- Keeps a servo motor's rear bearing from moving forward out of its housing.
- Datum: shaft axis; angles anticlockwise seen from the rear, 0° to the right.
- Bearing 6001: outer ring Ø28 outside and Ø23.5 inside, standing 0.15 mm out of its seat. The inner ring turns.
- Housing: recess Ø51.1, 3 mm deep, in front of the seat.
- In front lies a flat brake magnet, Ø51, which must still enter the recess by 1 mm. Its three M3 screws pass on Ø43.5 at 37°, 157° and 277° into the housing.
- A plug 4.7 mm wide with round ends passes through on radius 21.6, its end centres at 68° and 122°.
- Thrust: 74 N either way, plus shocks in transport.
- Enclosed, but next to a warm brake. 30,000 a year.

The part is a flat ring, so it is pierced and blanked from DC01, tumbled and zinc-plated. The magnet's own screws clamp it, which saves separate fasteners.

A bore of 24.5 lets it bear on the bearing's outer ring from there out to 28, and keeps it off the seal and the turning ring. Because the bearing stands 0.15 proud, the plate presses on it first and not on the housing.

The outside is 50.6, with 0.25 mm of play a side in the recess; the screws place it well enough. At 1.5 mm thick it leaves 1.35 mm of the recess to centre the magnet.

The screw holes are 3.4. They leave 1.85 mm to the rim, more than the sheet's thickness, so they can be punched. A bay 5.4 wide, open to the rim, passes the plug with 0.35 mm on each side. Behind it the ring is still 6.6 mm wide.

The part in OpenSCAD (millimetres):

```openscad
// Bearing retainer.

$fn = 192;

BRAKE_D = 51;
BRAKE_PCD = 43.5;
BRAKE_HOLE = 3.4;
RETAINER_D = 50.6;
RETAINER_T = 1.5;
RETAINER_BORE = 24.5;
WAY_R = 21.6;
PHASE_ANGLE = 83;
PHASE_STEP = 15;
PHASE_ANGLES = [for (k = [-1, 0, 1]) PHASE_ANGLE + k * PHASE_STEP];  // W, V, U
BRAKE_PIN_ANGLES = [114, 122];
WAY_SPAN = [PHASE_ANGLES[0], BRAKE_PIN_ANGLES[1]];
BAY_W = 5.4;  // in the brake's rings
BRAKE_ANGLE = 157;
eps = 0.01;

function polar(radius, angle) = radius * [cos(angle), sin(angle)];

function circle_of(pcd, count, first = 0) =
    [for (k = [0 : count - 1]) polar(pcd / 2, first + 360 * k / count)];

BRAKE_SCREWS = circle_of(BRAKE_PCD, 3, BRAKE_ANGLE);

module ring(inside, outside) {
    difference() {
        circle(d = outside);
        circle(d = inside);
    }
}

// The bay for the pins and their plug: in from the rim, along the arc, and out again.
module bay(wide = BAY_W) {
    start = WAY_SPAN[0];
    end = WAY_SPAN[1];
    mouth_r = BRAKE_D / 2 + BAY_W;
    polygon(concat(
        [polar(mouth_r, start) + polar(wide / 2, start - 90)],
        [for (t = [270 : -5 : 180]) polar(WAY_R, start) + polar(wide / 2, start + t)],
        [for (a = [start + 1 : end - 1]) polar(WAY_R - wide / 2, a)],
        [for (t = [180 : -5 : 90]) polar(WAY_R, end) + polar(wide / 2, end + t)],
        [polar(mouth_r, end) + polar(wide / 2, end + 90)]
    ));
}

// A brake part's ring, with the bay.
module brake_outline(bore, outside = BRAKE_D) {
    difference() {
        ring(bore, outside);
        bay();
    }
}

difference() {
    linear_extrude(RETAINER_T)
        brake_outline(RETAINER_BORE, RETAINER_D);
    for (p = BRAKE_SCREWS)
        translate([p[0], p[1], -eps])
            cylinder(d = BRAKE_HOLE, h = RETAINER_T + 2 * eps);
}
```
